The last safeguard on a robot's first axis: a steel dog on the turning part runs against this part if the controller fails.

- It stands in a blind socket, 20 mm in diameter and 54 mm deep, in a cast-iron lug, 180 mm from the axis. The socket's mouth is the datum. The robot works hanging, with this mouth facing down; "above" here means out of the socket.
- An M6 screw enters from the side, 30 mm below the mouth, to keep it in.
- The dog's lower end passes 30 mm above the mouth, and the turret's underside 54 mm above it.
- A polyurethane sleeve, 19.6 mm bore and 20 mm long, is pressed over the upper end.
- It must bear the drive's peak torque of 1,225 N m. In a full-speed crash it must give way before the iron does, and a fitter must be able to replace it.
- 40 a year, plus spares.

The pin has to be strong enough for the motor and weaker than the casting. That calls for a ductile steel left soft, so I turn it from C45 and only blacken it.

It is 100 mm long: 54 mm in the socket and 46 mm above. This overlaps the dog by 16 mm and stays 8 mm below the turret.

The peak torque makes 1,225 / 0.18 = 6.8 kN, acting 38 mm above the mouth. On 20 mm diameter that is about 330 MPa, around the yield of soft C45. A round section carries 1.7 times its first-yield moment before it folds, so the motor alone cannot bend it over. At a flow stress near 400 MPa it folds at about 14 kN.

The diameter is 19.96 mm, a slip fit, so that a bent pin's stump can be drawn out. The M6 cross thread lies deep in the socket, away from the highest bending.

The part in CadQuery (millimetres):

```python
"""Swivel stop pin. z = 0 is its end in the socket, 54 mm below the mouth; z runs out of the socket."""

import cadquery as cq

LEAD_IN = 0.5
SLIP = 0.04  # comes off a metal spigot
STOP_PIN_D = 20
STOP_PIN_L = 100
KEEPER_M, KEEPER_R, KEEPER_Z = 6, 25, 24  # the cross screw's seat from the pin's axis, and its height on the pin, where the socket is unloaded

pin = (
    cq.Workplane("XY")
    .circle((STOP_PIN_D - SLIP) / 2)
    .extrude(STOP_PIN_L)
    .faces("<Z or >Z")
    .edges()
    .chamfer(LEAD_IN)
)

keeper = (
    cq.Workplane("YZ", origin=(KEEPER_R, 0, KEEPER_Z))
    .circle(KEEPER_M / 2)
    .extrude(-2 * KEEPER_R)
)

result = pin.cut(keeper)
```
